The hand of a lift cart swings on a wrist at the arm's front end. When it points straight down, a rubber buffer must stop it. This piece holds the buffer.

- The arm is 40 mm square, with an 8 mm slot along the middle of its underside for M6 nuts. It ends 35 mm behind the wrist axis.
- The hand's stem is round, 30 mm across, and hangs through the wrist axis when straight down.
- The buffer is 20 x 20 mm and 14 mm thick, held by one M4 screw through its middle. It should meet the stem 31 mm below the arm's centreline.
- A return spring then presses the stem on the buffer with 2.6 N m about the wrist, and the hand may arrive at 34° a second.
- The place along the arm needs fine setting.
- Two a year.

The buffer wants a square face under the arm's end, so I use a sawn piece of 22 mm square bar in 6061-T6. Lying against the underside, its centre is 20 + 11 = 31 mm below the arm's centreline, just where the stem should be met. The face is 1 mm larger than the buffer all round.

Half the stem and the buffer take 15 + 14 = 29 mm from the wrist axis, so the bar stands 6 mm out past the arm's end. Its length of 64 mm leaves room for two M6 screws, 28 and 52 mm from the face. They slide in the slot for setting, and two of them keep the bar straight.

The spring's push is 2.6 / 0.031 = 84 N, which the friction of two M6 screws holds easily. The hand's arrival asks more of them. Taken as 10 kg at half a metre from the wrist, load included, the hand has 2.5 kg m² and brings 2.5 x 0.59² / 2 = 0.44 J at 34° a second. If the rubber gives only 2 mm, its force climbs to 2 x 0.44 / 0.002 = 440 N, or about 520 N with the spring. Tightened to 4 N m, the screws clamp with some 3 kN each and hold 0.15 x 6000 = 900 N, so the bar stays put. The M4 thread is 10 mm deep, and its drilled hole ends well short of the first cross hole.

The model, in CadQuery:

```python
"""Wrist stop. Lies along z under the arm (+y). The buffer on its end at z = 0 meets the hand's stem when the hand points straight down."""

import cadquery as cq

CLEAR = {3: 3.4, 4: 4.5, 5: 5.5, 6: 6.6, 8: 9}
WRIST_STOP, WRIST_STOP_SCREWS = (22, 64), (28, 52)  # square bar under the arm's end


def tapped(d, depth, drill, drill_depth):
    """A blind tapped hole up from z = 0, with the drill's point."""
    return (
        cq.Workplane("XZ")
        .polyline([
            (0, 0),
            (d / 2, 0),
            (d / 2, depth),
            (drill / 2, depth),
            (drill / 2, drill_depth),
            (0, drill_depth + 0.3 * drill),
        ])
        .close()
        .revolve(360, (0, 0), (0, 1))
    )


STOP_TAPPED = (10, 13)

side, length = WRIST_STOP
screw_holes = (
    cq.Workplane("XZ")
    .pushPoints([(0, z) for z in WRIST_STOP_SCREWS])
    .circle(CLEAR[6] / 2)
    .extrude(side, both=True)
)

result = (
    cq.Workplane("XY")
    .box(side, side, length, centered=(True, True, False))
    .cut(screw_holes)
    .cut(tapped(4, STOP_TAPPED[0], 3.3, STOP_TAPPED[1]))
)
```
